- Reinforces a thin wooden wing rib of a model aeroplane where the main landing leg is mounted.
- It lies against the rib's outboard face, 203 mm from the centre. Datum: y forward from the wing's trailing edge, z from the chord plane.
- Gear block: 22 mm wide, centred on y 228, top at z −10.8. The leg's torsion bar lies along it, and the wheel stands 46 mm behind the bar.
- Main spar at y 197, swept back 10.8°: caps 8 x 3 mm under both skins, with a 1.5 mm web between them.
- Wing surface, symmetric: ±20.6 from y 178 to 222, falling to ±17.1 at y 256. Skins 0.6 mm.
- Load in a 3 g landing: 62 N up at the wheel, so 2.9 N m about the bar. Two other ribs share it, but this one should survive it alone.
- 100 a year.

A landing tries to twist the gear block out of the wing. That torque has to reach the spar, the only strong member nearby, and also spread into both skins. The doubler therefore spans the two: from 9 mm behind the spar's centre to 14 mm ahead of the block, 65 mm in all, and the full height between the skins.

The force crosses the piece in several directions round the notches, which would split solid wood along its grain. I use 3 mm plywood. The weakest section is at the web's slot, where 17 mm of height remains. One doubler alone, without help from its glue joints, would see 2,900 N mm / (3 x 17² / 6) = 20 MPa there.

Open notches fit the block and both spar caps, and a half-height slot interlocks with the web. All of these are glue joints. The piece is flat, and the laser cuts it complete.

The part in CadQuery (millimetres):

```python
"""Rib doubler 4, drawn flat: x runs forward from the wing's trailing edge (the brief's y), y up from the chord plane (its z), and z = 0 is the middle of the thickness."""

import math
import cadquery as cq

GLUE = 0.05  # glue line
WING_APEX = 1290  # where the taper would run out
WING_SECTION = ((-10, 0), (150, 20), (214, 24.5), (266, 24.5), (307, 20.4), (332, 14.2))  # upper half of a symmetric 14% section
WING_RADII = (500, 300, 180, 40)  # the skin is bent over these at the section's corners
WING_END = 712  # where the tip block begins
SKIN = 0.6
RIBS = ((40, 2), (95, 2), (149, 2), (202, 2), (255, 2), (310, 2), (362, 2), (442, 2), (509, 2), (576, 2), (643, 2), (711, 2))  # station and thickness
GEAR_RIBS = (3, 4, 5)
RIB_DOUBLER_T, RIB_DOUBLER_REACH, RIB_DOUBLER_FACES = 3, (9, 14), (1, 1, -1)  # plywood on the gear ribs: how far it reaches behind the spar and ahead of the block, and on which face
SPAR_Y, SPAR_W, SPAR_T, WEB_T = 236, 8, 3, 1.5  # main spar at the root, its caps and web
GEAR_X, GEAR_Y, GEAR_Z, GEAR_TILT, GEAR_BLOCK = 202, 228, -20.9, 1.6, (110, 22, 10)  # grooved block


def patch(x0, y0, x1, y1):
    """A rectangle from corner to corner, thicker than the doubler."""
    return (
        cq.Workplane("XY")
        .center((x0 + x1) / 2, (y0 + y1) / 2)
        .rect(abs(x1 - x0), abs(y1 - y0))
        .extrude(RIB_DOUBLER_T, both=True)
    )


class Panel:
    """A straight-tapered surface of symmetric section. Its skin is flats joined by gentle bends, so that it wraps from one sheet."""

    def __init__(self, section, radii, apex, end):
        self.section, self.radii, self.apex, self.end = section, radii, apex, end
        self.tail, self.front = section[0][0], section[-1][0]

    def at(self, x, y, z=0):
        """The point (y, z) of the root section, carried out to the station x."""
        size = 1 - x / self.apex
        return cq.Vector(x, self.tail + (y - self.tail) * size, z * size)

    def ruling(self, y, z=0):
        return (self.at(self.end, y, z) - self.at(0, y, z)).normalized()

    def flats(self, inset=0):
        """The planes of the upper skin from tail to nose, facing out."""
        planes = []
        for (y0, z0), (y1, z1) in zip(self.section, self.section[1:]):
            line = self.ruling(y0, z0)
            normal = line.cross(cq.Vector(0, y1 - y0, z1 - z0)).normalized()
            planes.append(cq.Plane(cq.Vector(0, y0, z0) - normal * inset, line, normal))
        return planes

    def cut(self, x, inset=0):
        """The upper half of the section at station x behind the leading edge strip, inset from the outside."""
        flats = self.flats(inset)
        front = self.at(x, self.front).y - GLUE
        nose = flats[-1]
        height = nose.origin.z - (nose.zDir.x * (x - nose.origin.x) + nose.zDir.y * (front - nose.origin.y)) / nose.zDir.z
        outline = cq.Workplane("XY").moveTo(self.tail - inset / flats[0].zDir.y, 0)
        for corner, radius, a, b in zip(self.section[1:], self.radii, flats, flats[1:]):
            line = self.ruling(*corner)
            centre = cq.Vector(0, *corner) - (a.zDir + b.zDir) * (radius / (1 + a.zDir.dot(b.zDir)))
            rim = [centre + normal * (radius - inset) for normal in (a.zDir, (a.zDir + b.zDir).normalized(), b.zDir)]
            arc = [(p + line * ((x - p.x) / line.x)).toTuple()[1:] for p in rim]
            outline = outline.lineTo(*arc[0]).threePointArc(arc[1], arc[2])
        return outline.lineTo(front, height).lineTo(front, 0).close()


WING = Panel(WING_SECTION, WING_RADII, WING_APEX, WING_END)
SPAR_SWEEP = math.atan((SPAR_Y - WING.tail) / WING_APEX)


def rib_face(number, side):
    """Station of a rib's inboard (-1) or outboard (1) face."""
    x, thick = RIBS[number - 1]
    return x + side * thick / 2


def under_cap(x):
    return WING.at(x, SPAR_Y, WING_SECTION[2][1]).z - SKIN - SPAR_T - 2 * GLUE


def spar_notches(x, thick):
    y, width = WING.at(x, SPAR_Y).y, SPAR_W / math.cos(SPAR_SWEEP) + thick * math.tan(SPAR_SWEEP) + 3 * GLUE
    return [patch(y - width / 2, side * under_cap(x + thick / 2), y + width / 2, side * 40) for side in (1, -1)]


def web_slot(x, thick):
    """The web drops in from above."""
    y, width = WING.at(x, SPAR_Y).y, WEB_T / math.cos(SPAR_SWEEP) + thick * math.tan(SPAR_SWEEP) + 2 * GLUE
    return patch(y - width / 2, -GLUE, y + width / 2, 40)


def gear_notch(x, thick):
    top = GEAR_Z + GEAR_BLOCK[2] + (x + thick / 2 - GEAR_X) * math.tan(math.radians(GEAR_TILT)) + GLUE
    return patch(GEAR_Y - GEAR_BLOCK[1] / 2 - GLUE, -40, GEAR_Y + GEAR_BLOCK[1] / 2 + GLUE, top)


RIB_DOUBLER_X = {number: rib_face(number, face) + face * (GLUE + RIB_DOUBLER_T / 2) for number, face in zip(GEAR_RIBS, RIB_DOUBLER_FACES)}

number = 4

x, (behind, ahead) = RIB_DOUBLER_X[number], RIB_DOUBLER_REACH
part = (
    WING.cut(x + RIB_DOUBLER_T / 2, SKIN + GLUE)
    .extrude(RIB_DOUBLER_T / 2, both=True)
    .mirror("XZ", union=True)
    .intersect(patch(WING.at(x, SPAR_Y).y - behind, -40, GEAR_Y + GEAR_BLOCK[1] / 2 + ahead, 40))
)
for notch in (*spar_notches(x, RIB_DOUBLER_T), web_slot(x, RIB_DOUBLER_T), gear_notch(x, RIB_DOUBLER_T)):
    part = part.cut(notch)

result = part
```
